A closed chamber keeps a microplate at 37 °C while it is read, in rooms down to 15 °C. Line its flat sheet-metal roof so that less heat escapes upward.

Datum: the middle of the row of eight light beams, on the roof's underside.
- Roof: x -213 to 121 mm, y -76 to 92 mm, with 2 mm bends along the long sides.
- Just under the roof, a sensor's foot reaches 4.5 mm in from the -213 end, and a switch 4 mm in from the other.
- The beams stand 9 mm apart along y and must pass. Two screw heads, 5.7 mm across and 1.65 mm high, sit at y ±41.5.
- A silica pane, 22 x 100 x 1 mm and centred on the beams, is bonded to the lining's underside. It keeps vapour off the optics.
- The drive's flag passes 12 mm below the roof.

We need 1,200 a year, one per instrument.

The lining has to slow heat, stay clear of the moving flag and carry a sealed pane. I chose 6 mm silicone foam with adhesive on one face, cut on a steel-rule die: the outline and window come out in one stroke, and the lining needs no screws of its own.

At about 0.06 W/m K, 6 mm adds 0.1 m²K/W to roughly 0.125 at the surface. Over 0.0475 m² and 22 K, the loss falls from about 8.4 W to 4.6 W. Pad and pane together hang 7 mm down, against the flag at 12 mm.

The pad is 310 x 158 mm. It stops 14 and 10 mm short of the end walls, clear of the sensor's foot and the switch, and about 5 mm short of the sides, clear of the bends.

The window is 16 x 94 mm. The pane therefore overlaps the foam by 3 mm all round for its bond, and both screw heads lie inside the opening, so the pad sits flat.

The model, in CadQuery:

```python
"""Insulation. The brief's datum, the middle of the beams on the roof's underside, is at x 300, y 102, z 6 here; z 0 is the pad's lower face."""

import cadquery as cq

AXIS_Y = 102
CHAMBER_X = (79, 429)
CHAMBER_Y = (26, 194)
END_T = 8
INSULATION_T = 6
READ_X = 300
PANE = (22, 100, 1)


def mid(span):
    return (span[0] + span[1]) / 2


def length(span):
    return span[1] - span[0]


INNER_X = (CHAMBER_X[0] + END_T, CHAMBER_X[1] - END_T)


def prism(xs, ys, height, r):
    """A rounded rectangle, extruded."""
    return (
        cq.Workplane("XY", origin=(mid(xs), mid(ys), 0))
        .rect(length(xs), length(ys))
        .extrude(height)
        .edges("|Z")
        .fillet(r)
    )


def around(centre, size, grow=0):
    """The spans of a rectangle."""
    return [(c - s / 2 - grow, c + s / 2 + grow) for c, s in zip(centre, size)]


def insulation_spans():
    """The lining of the roof, and its window for the beams."""
    return ((INNER_X[0] + 14, INNER_X[1] - 10), (CHAMBER_Y[0] + 5, CHAMBER_Y[1] - 5)), around((READ_X, AXIS_Y), PANE, -3)


lining, window = insulation_spans()

result = prism(*lining, INSULATION_T, r=4).cut(prism(*window, INSULATION_T, r=4))
```
